- Last gear of a small drive; it turns the wheel axle at 179 rpm, 3.75 times slower than its pinion.
- Datum: the gearbox's joint plane; distances run along the axle toward the far side.
- Axle: 5.95 mm, with a flat 0.5 deep and 5 long centred at 18. The gear must be locked there from outside the box, with a key from the rear.
- Pinion: 12 teeth, module 0.8, 20°, shift +0.3, from 3 to 11, at 22.8 mm centres.
- The pinion's own 32.3 mm wheel ends at 3.
- Far wall: thrust face at 11.25, bore 14.2, outside face at 13.9.
- Near side: a fixed boss, 11 across, ends at 7.75.
- Room along the axle: up to 30.
- 0.53 N m rated, 1.2 at stall; greased.
- 8,000 a year.

At stall the teeth carry 1.2 / 0.018 = 67 N, and the hub must hold a screw thread. Steel does both, and pressing and sintering gives the 45 teeth without cutting them. Only the bore is reamed and the hub tapped.

The teeth are 7 wide and lie within the pinion's 8 mm. Their shift of -0.3 balances the pinion's +0.3, which keeps the 22.8 mm centres.

The hub is 14 across and 11 long. It runs in the wall's 14.2 bore and comes out far enough for an M4 set screw at 18, square on the axle's flat.

On the other side a recess of 29 mm leaves a 3 mm web and a rim of 2.3 mm under the teeth. The fixed boss reaches into it, to 0.25 mm from the web, so the gear is guided on both faces.

The model, in CadQuery:

```python
"""Output gear. z = 0 is the far face of its teeth, 11 from the joint plane; z points to the near side, against the brief's distances, and -x to the rear."""

from math import acos, cos, degrees, pi, radians, sin, tan
import cadquery as cq

AXLE_D = 6
MODULE = 0.8
PRESSURE = 20
SHIFT = 0.3
BACKLASH = 0.1
OUTPUT_TEETH = 45
GEAR_Y = 11
OUTPUT_W = 7
OUTPUT_HUB_R, OUTPUT_HUB_L, OUTPUT_WEB, OUTPUT_RIM_R, SET_SCREW_Y = 7, 11, 3, 14.5, 18


def polar(r, angle):
    return r * cos(radians(angle)), r * sin(radians(angle))


def spur_teeth(count, shift, backlash):
    """The outline of an involute gear, with a tooth on +x."""
    pitch, angle = MODULE * count / 2, radians(PRESSURE)
    base, root, tip = pitch * cos(angle), pitch + MODULE * (shift - 1.25), pitch + MODULE * (shift + 1)
    half = (MODULE * (pi / 2 + 2 * shift * tan(angle)) - backlash) / (2 * pitch) + tan(angle) - angle
    start = max(base, root)
    flank = [(r, degrees(half - tan(acos(base / r)) + acos(base / r))) for r in (start, (start + tip) / 2, tip)]
    (_, foot), (middle, mid_off), (_, land) = flank
    step = 360 / count
    outline = cq.Workplane("XY").moveTo(*polar(root, -foot))
    for k in range(count):
        a = k * step
        if root < start:
            outline = outline.lineTo(*polar(start, a - foot))
        outline = (
            outline.threePointArc(polar(middle, a - mid_off), polar(tip, a - land))
            .threePointArc(polar(tip, a), polar(tip, a + land))
            .threePointArc(polar(middle, a + mid_off), polar(start, a + foot))
        )
        if root < start:
            outline = outline.lineTo(*polar(root, a + foot))
        outline = outline.threePointArc(polar(root, a + step / 2), polar(root, a + step - foot))
    return outline.close()


hub = cq.Workplane("XY").circle(OUTPUT_HUB_R).extrude(-OUTPUT_HUB_L)

# M4
set_screw = cq.Workplane("YZ").center(0, GEAR_Y - SET_SCREW_Y).circle(2).extrude(-OUTPUT_HUB_R)

result = (
    spur_teeth(OUTPUT_TEETH, -SHIFT, BACKLASH)
    .extrude(OUTPUT_W)
    .union(hub)
    .faces(">Z")
    .workplane()
    .circle(OUTPUT_RIM_R)
    .cutBlind(OUTPUT_WEB - OUTPUT_W)
    .faces("<Z")
    .workplane()
    .hole(AXLE_D)
    .cut(set_screw)
)
```
